Job: hold a toy gear on top of a robot's shoulder so that a child can spin it, and lift out by hand.

Datum is the gear's top face. The gear is 12 mm thick and has a cross-shaped socket that grips the tips of a cross 5.8 mm over its ribs, the ribs being 2.2 mm thick. Its boss at the top is 9 mm across. Under the gear lies a 12 mm block with a round 6 mm hole, in which the pin has to turn freely. Below the block there are 42 mm of free height, and an arm stands 6 mm to one side of the axis.

In other builds the pin should reach through one more 12 mm block. The gear is turned by finger and carries no load. Make 40,000 a year.

One shank can do both jobs. A cross 5.8 mm over its ribs locks in the gear's socket, and its rib tips run in the 6 mm hole with 0.2 mm of play. So gear and pin turn together in the block.

Gear, block and one further block make 3 × 12 mm, so the shank is 36 mm long. Its end is chamfered to find the holes.

On top, a neck of 9 mm matches the gear's boss and lifts a 12 mm cap clear by about 1 mm. The cap overhangs by 1.5 mm all round, enough for fingernails.

I choose acetal because it slides well on the ABS block and is tough in thin ribs. The pin is moulded lying down and parted along one pair of ribs. The whole length then opens sideways, and the shank needs no draft along its length to loosen the fit.

The model, in CadQuery:

```python
"""Capped pin."""

import cadquery as cq

AXLE_D, AXLE_RIB = 5.8, 2.2
COG_BOSS_D = 9
CAP_D, CAP_T, CAP_NECK, CAP_PIN_L = 12, 2, 1, 36


def cross_shank(length):
    """Cross axle that hangs from z = 0, with a lead-in at its lower end."""
    ribs = (
        cq.Workplane("XY")
        .rect(2 * AXLE_D, AXLE_RIB)
        .extrude(-length)
        .union(cq.Workplane("XY").rect(AXLE_RIB, 2 * AXLE_D).extrude(-length))
    )
    envelope = cq.Workplane("XY").circle(AXLE_D / 2).extrude(-length).faces("<Z").chamfer(0.5)
    return ribs.intersect(envelope)


cap = (
    cq.Workplane("XZ")
    .polyline([
        (0, 0),
        (COG_BOSS_D / 2, 0),
        (COG_BOSS_D / 2, CAP_NECK),
        (CAP_D / 2, CAP_NECK + 0.1),
        (CAP_D / 2, CAP_NECK + CAP_T - 0.5),
        (CAP_D / 2 - 0.4, CAP_NECK + CAP_T - 0.1),
        (CAP_D / 6, CAP_NECK + CAP_T),
        (0, CAP_NECK + CAP_T),
    ])
    .close()
    .revolve(360, (0, 0, 0), (0, 1, 0))
)

result = cap.union(cross_shank(CAP_PIN_L + 1).translate((0, 0, 1)))
```
